High on a humanoid robot's chest, a recess in the metal shell needs an insert that lets a 20 mm voice speaker be heard and lies flush with the curved surface. From the waist joint (x forward, y left, z up, mm) the recess has corners at (y, z) = (57, 238), (97, 238), (93, 252) and (62, 252) with 4 mm radii, walls that open outward by 1.5°, and a ledge 2.5 wide at x = 31; the speaker is centred behind it at (77, 245). It bears no load beyond a finger's push, is seen close up, and 400 are needed a year.

One face of this insert follows the chest's double curve, and the rest is a small tapered block with two low plugs behind. At 400 a year a mould for it would hardly pay, so it is printed in resin, standing on supports under its back, and painted. The supports' marks are out of sight, and are sanded flat where the back meets the ledge.

The outline is the recess drawn in by 0.3 mm all round, which leaves room for paint and for the casting's tolerance. Its sides lean by the same 1.5°, so that the gap stays even, and the flat back rests on the ledge.

Sound passes through four upright slots, 2 mm wide and 8 high, at a pitch of 4 mm and centred on the speaker. Together they open 64 mm², over a quarter of the speaker's 17 mm cone; one more at each end would stand before its rim. The 2 mm bars between them run the insert's full depth, so they are stiff against a finger.

The speaker must be closed off from the chest's inside. The opening within the ledge is about 30 mm wide and 9 high, 272 mm² in all, and the round speaker covers only 174 of them. Left open, the other 98 mm² would be half as much again as the slots, and would let sound from the speaker's back cancel part of the voice, its low tones most. So two plugs on the insert's back fill the opening on each side of the speaker. They stand 16 mm apart, and the speaker's rim overlaps each by 1 mm or more. The ledge is 2.4 mm thick and the plugs are 2.2 deep, so that they don't hold the speaker off it. When insert and speaker are bonded in, glue fills the 0.3 mm round the plugs and the 0.2 mm under the rim.

The part in CadQuery (millimetres):

```python
"""Left speaker grille."""

import math
import cadquery as cq

Z = cq.Vector(0, 0, 1)
TORSO_PARTING = -27
TORSO_FRONT = ((-8, 58, 56, 22, 42, 40, 25, 56, 64), (4, 80, 78, 26, 62, 50, 44, 72, 86), (30, 98, 96, 29, 78, 56, 56, 85, 99), (70, 108, 106, 36, 87, 60, 62, 91, 105),
               (100, 112, 109, 42, 92, 62, 62, 94, 109), (140, 115, 111, 34, 103, 57, 56, 97, 113), (168, 113, 109, 38, 98, 78, 52, 103, 118), (200, 101, 98, 40, 79, 96, 44, 111, 120),
               (235, 76, 74, 42, 52, 100, 30, 111, 117), (262, 44, 43, 44, 25, 96, 10, 105, 112), (276, 14, 13, 44, 3, 86, -6, 94, 102), (282, -12, -13, 40, -17, 70, -20, 76, 84))
SPEAKER_SLOT = [(57, 238), (97, 238), (93, 252), (62, 252)]  # a recess as seen from the front
SPEAKER_FLOOR = 31  # the x of its floor
SPEAKER_AT = (77, 245)
SPEAKER_PLUGS = (2.2, 16)  # on the grille's back, in the ledge's opening: depth, distance apart
DRAFT = 1.5


def outline(corners, radius):
    return cq.Sketch().polygon([*corners, corners[0]]).vertices().fillet(radius)


def along_x(corners, radius, x0, x1, draft):
    """With draft it grows by that angle on its way."""
    length = x1 - x0
    grown = inset(corners, -length * math.tan(math.radians(draft)))
    return (
        cq.Workplane("YZ", origin=(x0, 0, 0))
        .placeSketch(outline(corners, radius), outline(grown, radius).moved(cq.Location(cq.Vector(0, 0, length))))
        .loft(ruled=True)
    )


def inset(corners, by):
    """The outline drawn in by so much."""
    points = [cq.Vector(*c) for c in corners]
    moved = []
    for k, p in enumerate(points):
        a, b = (p - points[k - 1]).normalized(), (points[(k + 1) % len(points)] - p).normalized()
        q = p - (a + b).cross(Z) * (by / (1 + a.dot(b)))
        moved.append((q.x, q.y))
    return moved


def fair(rows, count):
    """So many rows at even steps, on curves that pass through the given rows and never overshoot them."""
    steps = [math.hypot(b[0] - a[0], max(abs(v - u) for u, v in zip(a[1:], b[1:]))) for a, b in zip(rows, rows[1:])]
    rates = [[(v - u) / h for u, v in zip(a, b)] for a, b, h in zip(rows, rows[1:], steps)]
    slopes = [rates[0], *([2 * p * q / (p + q) if p * q > 0 else 0 for p, q in zip(a, b)] for a, b in zip(rates, rates[1:])), rates[-1]]
    out = []
    for i in range(count):
        s, k = i * sum(steps) / (count - 1), 0
        while k < len(steps) - 1 and s > steps[k]:
            s, k = s - steps[k], k + 1
        t, h = s / steps[k], steps[k]
        out.append([(1 + 2 * t) * (1 - t) ** 2 * a + t * (1 - t) ** 2 * h * p + t * t * (3 - 2 * t) * b + t * t * (t - 1) * h * q
                    for a, b, p, q in zip(rows[k], rows[k + 1], slopes[k], slopes[k + 1])])
    return out


def hull(rows, parting, count=26):
    """The front half of a body with soft creases, through rows (z, x, x1, y1, x2, y2, ..., y): x on the centre line,
    the corners, and y at the parting, which it passes by 4."""
    wires = []
    for z, middle, *creases, side in fair(rows, count):
        half = [cq.Vector(middle, 0, z), *(cq.Vector(x, y, z) for x, y in zip(creases[::2], creases[1::2])), cq.Vector(parting - 4, side, z)]
        corners = [*(cq.Vector(p.x, -p.y, z) for p in half[:0:-1]), *half]
        fine = [*(a + (b - a) * t for a, b in zip(corners, corners[1:]) for t in (0, 0.18, 0.5, 0.82)), corners[-1]]
        points = [fine[0], *((a + b * 4 + c) / 6 for a, b, c in zip(fine, fine[1:], fine[2:])), fine[-1]]
        wires.append(cq.Wire.assembleEdges([
            cq.Edge.makeSpline(points, parameters=list(range(len(points)))),
            cq.Edge.makeLine(points[-1], points[0]),
        ]))
    return cq.Workplane(obj=cq.Solid.makeLoft(wires))


def make_left_speaker_grille():
    """Its two plugs close the ledge's opening on each side of the speaker."""
    deep, apart = SPEAKER_PLUGS
    face = cq.Workplane("YZ").center(*SPEAKER_AT)
    slots = face.rarray(4, 1, 4, 1).rect(2, 8).extrude(100)
    front = (
        along_x(inset(SPEAKER_SLOT, 0.3), 4, SPEAKER_FLOOR, SPEAKER_FLOOR + 50, DRAFT)
        .intersect(hull(TORSO_FRONT, TORSO_PARTING))
        .cut(slots)
    )
    plug = along_x(inset(SPEAKER_SLOT, 2.8), 1, SPEAKER_FLOOR - deep, SPEAKER_FLOOR + 1, DRAFT)  # 0.3 clear of the ledge
    opening = cq.Workplane("YZ").center(*SPEAKER_AT).rect(apart, 20).extrude(100)
    return plug.cut(opening).union(front)


result = make_left_speaker_grille()
```
